Two toothed racks hold up the back of a lounger by hooking over a fixed bar. One is fastened to each leg of a swinging stay: 40,000 a year.

The leg is a 16 mm round aluminium tube, 1.5 mm thick, straight to 338 mm from its pivot. The bar is a painted 25 mm tube, square to the leg, on the seat side. We need five evenly spaced holding places, with the bar's centre between about 107 and 290 mm from the pivot. At the back's end stop the centre is 303 mm away, and the bar must still lie on the rack.

The sitter presses the bar toward the pivot with up to 462 N. It must not slip out under load. When the back is pulled up, the bar should ride out by itself and drop into the next place. Expect sun, wet and chlorine, and a user who lets the back drop the last few millimetres.

Five identical hooks in one piece suit a moulding. I choose PA6 with 30 % glass, UV-stabilised, which will not rust or chew the bar's paint.

The notches are 46 mm apart, with a 12.7 mm radius that leaves 0.2 mm for paint. Each hook wraps 35 degrees past the bar's mid-height, so load draws the bar in. The back of each tooth is a ramp, over which the bar rides out. A flat tail, 32 mm long, carries the bar at the end stop.

The push tries to tip each hook off the tube. Three 4 mm blind rivets hold the rack down, two in ramps and one in the tail, so that every hook has one beyond it.

The rack is 14 mm wide, with a 4 mm web, 2 mm rims and a 4 mm floor over the tube, for even cooling. It is moulded on its side with 1 degree of draft. Peak stress is estimated at 60 MPa, against about 110 for the damp material; a load test must confirm it.

The model, in FreeCAD:

```python
"""Rack. x runs down the stay from the first notch, y points to the seat. Each tooth is a ramp that ends in a hook over its notch."""

from math import acos, asin, atan2, copysign, cos, degrees, radians, sin, sqrt, tan
import FreeCAD as App
import Part
from FreeCAD import Vector

DRAFT = 1
CROSSBAR_D = 25
STAY_D = 16
RACK_W, RACK_WEB, RACK_RIM, RACK_BASE, RACK_FLOOR = 14, 4, 2, 6, 12  # base and floor count from the axis of the stay's leg; the web is as thick as the floor
NOTCHES = 5
PITCH = 46
RACK_TAIL = 32
TAIL_RIVET_AT = 24  # behind the last notch and beyond the bar's run; it holds the last hook down on the tube
HOOK_R, HOOK_WRAP, NOTCH_RUN, NOTCH_PLAY = 2, 35, 10, 0.2  # the notch is open, so a thick-coated bar seats too
RIVET_AT, RIVET_CLEAR, RIVET_SEAT = 16, 4.5, 9.5  # hole in the rack, and room for a long riveting nose


def polar(start, length, angle):
    return start + Vector(length * cos(radians(angle)), length * sin(radians(angle)), 0)


NOTCH_R = CROSSBAR_D / 2 + NOTCH_PLAY
NOTCH_HEIGHT = RACK_FLOOR + NOTCH_R
RAMP_RIVETS = [k * PITCH + RIVET_AT for k in range(0, NOTCHES - 1, 2)]  # in every second ramp, from the first notch
RACK_RIVETS = RAMP_RIVETS + [(NOTCHES - 1) * PITCH + TAIL_RIVET_AT]


def bearing(v):
    return degrees(atan2(v.y, v.x))


def drafted(corners, height):
    """Solid that narrows from z = 0 to height. The outline runs counterclockwise through corners of
    (centre, radius, start angle, end angle); the angle falls in a hollow corner."""
    inset = abs(height) * tan(radians(DRAFT))
    rise = Vector(0, 0, height)
    sides, bottom, top, ends = [], [], [], []
    for centre, radius, start, end in corners:
        if radius == 0 and end > start:  # sharp corner
            mitre = inset / cos(radians((end - start) / 2))
            rail = (centre, polar(centre, -mitre, (start + end) / 2) + rise)
            ends.append((rail, rail))
        else:
            top_radius = radius - copysign(inset, end - start)
            ends.append(
                tuple(
                    (polar(centre, radius, a), polar(centre, top_radius, a) + rise)
                    for a in (start, end)
                )
            )

    for i, (centre, radius, start, end) in enumerate(corners):
        first, last = ends[i]
        if radius > 0 or end < start:
            turn = (centre, Vector(0, 0, copysign(1, end - start)), abs(end - start))
            sides.append(Part.makeLine(*first).revolve(*turn))
            if radius > 0:
                bottom.append(Part.Vertex(first[0]).revolve(*turn))
            top.append(Part.Vertex(first[1]).revolve(*turn))
        following = ends[(i + 1) % len(corners)][0]
        if (following[0] - last[0]).Length > 1e-6:  # arcs that touch have no line between them
            sides.append(
                Part.Face(Part.makePolygon([last[0], following[0], following[1], last[1], last[0]]))
            )
            bottom.append(Part.makeLine(last[0], following[0]))
            top.append(Part.makeLine(last[1], following[1]))

    caps = [Part.Face(Part.Wire(bottom)), Part.Face(Part.Wire(top))]
    return Part.makeSolid(Part.makeShell(sides + caps))


notch = Vector(PITCH, NOTCH_HEIGHT, 0)
tip = polar(notch, NOTCH_R + HOOK_R, 180 - HOOK_WRAP)
foot = Vector(NOTCH_RUN, RACK_FLOOR, 0)
ramp = bearing(tip - foot) + degrees(asin(HOOK_R / (tip - foot).Length))
ramp_top = polar(tip, HOOK_R, ramp + 90)
teeth = [k * PITCH for k in range(-1, NOTCHES - 1)]

# the bar runs out on this tail as the back is pulled to its stop
tail_end = (NOTCHES - 1) * PITCH + RACK_TAIL
profile = [
    (Vector(-PITCH, RACK_BASE, 0), 0, 180, 270),
    (Vector(tail_end, RACK_BASE, 0), 0, 270, 360),
    (Vector(tail_end, RACK_FLOOR, 0), 0, 0, 90),
]
for x in reversed(teeth):
    at = Vector(x, 0, 0)
    profile += [
        (at + notch, NOTCH_R, 270, 180 - HOOK_WRAP),
        (at + tip, HOOK_R, -HOOK_WRAP, ramp + 90),
        (at + foot, 0, ramp - 90, -90),
    ]
profile.append((Vector(-PITCH, RACK_FLOOR, 0), 0, 90, 180))
rack = drafted(profile, RACK_W / 2)

# keeps the wall even
floor = RACK_FLOOR - RACK_RIM
pocket_top = polar(ramp_top, RACK_RIM, ramp - 90)
heel = Vector(foot.x + 1, floor, 0)
roof = bearing(pocket_top - heel)
wall_r = NOTCH_R + RACK_RIM
pocket_r = 0.8

# round between the floor and the notch wall
toe = Vector(
    PITCH - sqrt((wall_r + pocket_r) ** 2 - (NOTCH_HEIGHT - floor - pocket_r) ** 2),
    floor + pocket_r,
    0,
)
toe_angle = bearing(notch - toe)

# round between the notch wall and the roof
to_notch = notch - heel
roof_gap = to_notch.x * sin(radians(roof)) - to_notch.y * cos(radians(roof))
peak_angle = roof + 90 + degrees(acos((roof_gap - pocket_r) / (wall_r + pocket_r)))
peak = polar(notch, wall_r + pocket_r, peak_angle)

pocket = [
    (toe, pocket_r, 270, 360 + toe_angle),
    (notch, wall_r, 180 + toe_angle, peak_angle),
    (peak, pocket_r, peak_angle - 180, roof + 90),
]
heel_round = Vector(heel.x + pocket_r / tan(radians(roof / 2)), floor + pocket_r, 0)
plain_end = [(heel_round, pocket_r, roof + 90, 270)]

# a pocket beside a rivet starts behind the rivet's seat
rivet_x = RIVET_AT + RIVET_SEAT / 2 + RACK_RIM + pocket_r
rivet_y = floor + (rivet_x - heel.x) * tan(radians(roof)) - pocket_r / cos(radians(roof))
rivet_end = [
    (Vector(rivet_x, rivet_y, 0), pocket_r, roof + 90, 180),
    (Vector(rivet_x, floor + pocket_r, 0), pocket_r, 180, 270),
]
for x in teeth:
    corners = pocket + (rivet_end if x + RIVET_AT in RAMP_RIVETS else plain_end)
    rack = rack.cut(
        drafted(corners, (RACK_WEB - RACK_W) / 2).translated(Vector(x, 0, RACK_W / 2))
    )
rack = rack.fuse(rack.mirror(Vector(0, 0, 0), Vector(0, 0, 1)))

# seat on the tube
rack = rack.cut(
    Part.makeCylinder(
        STAY_D / 2, 2 * NOTCHES * PITCH, Vector(-NOTCHES * PITCH, 0, 0), Vector(1, 0, 0)
    )
)

for x in RAMP_RIVETS:
    rack = rack.cut(
        Part.makeCone(
            RIVET_SEAT / 2,
            RIVET_SEAT / 2 + PITCH * tan(radians(DRAFT)),
            PITCH,
            Vector(x, RACK_FLOOR, 0),
            Vector(0, 1, 0),
        )
    )
for x in RACK_RIVETS:
    rack = rack.cut(
        Part.makeCylinder(RIVET_CLEAR / 2, 2 * PITCH, Vector(x, -PITCH, 0), Vector(0, 1, 0))
    )

result = rack.removeSplitter()
Part.show(result)
```
